- A fixed stop for a vertical slide, met only if the slide overruns its end switch. Two work together at each end of the stroke.
- Datum: the face of the column that it is screwed to, with one M6 thread for each stop, and the ball screw's axis, 25 mm in front of that face.
- The slide's nut block hits the stops from above or below. Its back runs 3 mm in front of the column.
- Lower pair, 18 mm to either side of the axis: between the 16 mm ball screw and guide blocks that begin 28 mm from the axis. The slide's back passes 28 mm in front of the column.
- Upper pair, 33.5 mm to either side: beside the ball nut's flange, of 24 mm radius.
- Load: the motor's peak of 7.2 N m on a 5 mm lead, at 90%, gives 8.1 kN, or 4.1 kN each.
- Oily, behind covers. Quantity: 240 a year.

One screw holds each stop, and a block on one screw could turn. A round peg offers the same line of contact however it sits, and comes off the lathe complete. It has a through hole and a counterbore for the M6 head.

The lower pair sets the diameter. At 16 mm a peg stays 2 mm from the guide block and 3 mm from the ball screw. The upper pair then clears the nut's flange by 2 mm, so one part serves all four places.

It is 20 mm long. The nut block meets 17 mm of that, and the slide passes 8 mm in front.

The force acts 11.5 mm from the column and tips the peg about its edge: 4.1 kN x 11.5 / 7.5 = 6.3 kN in the screw. If the peg slips, 4.1 kN / 20 mm² = 205 N/mm² of shear is added. Together they stay below the yield of a class 8.8 screw.

Stainless 304 needs no coating, which the blows would chip.

CAD program (FreeCAD, mm):

```python
"""Z stop, about its own axis: z = 0 is the column's face, and z points straight out from it, not up the slide."""

import FreeCAD as App
import Part
from FreeCAD import Vector

Z = Vector(0, 0, 1)
CLEAR = {3: 3.4, 4: 4.5, 5: 5.5, 6: 6.6, 8: 9, 10: 11, 12: 13.5}
COUNTERBORE = {4: 8, 5: 10, 6: 11, 8: 15}
Z_STOP_D = 16
Z_STOP_L = 20
Z_STOP_SINK = 7


def drill(part, d, depth, spot, along):
    return part.cut(Part.makeCylinder(d / 2, depth, spot, along))


def counterbore(part, m, depth, sink, spot, along):
    part = drill(part, CLEAR[m], depth, spot, along)
    return drill(part, COUNTERBORE[m], sink, spot, along)


r = Z_STOP_D / 2
part = Part.makeCylinder(r, Z_STOP_L)
part = part.makeChamfer(0.5, [e for e in part.Edges if isinstance(e.Curve, Part.Circle)])
part = counterbore(part, 6, Z_STOP_L, Z_STOP_SINK, Vector(0, 0, Z_STOP_L), -Z)

result = part
Part.show(result)
```
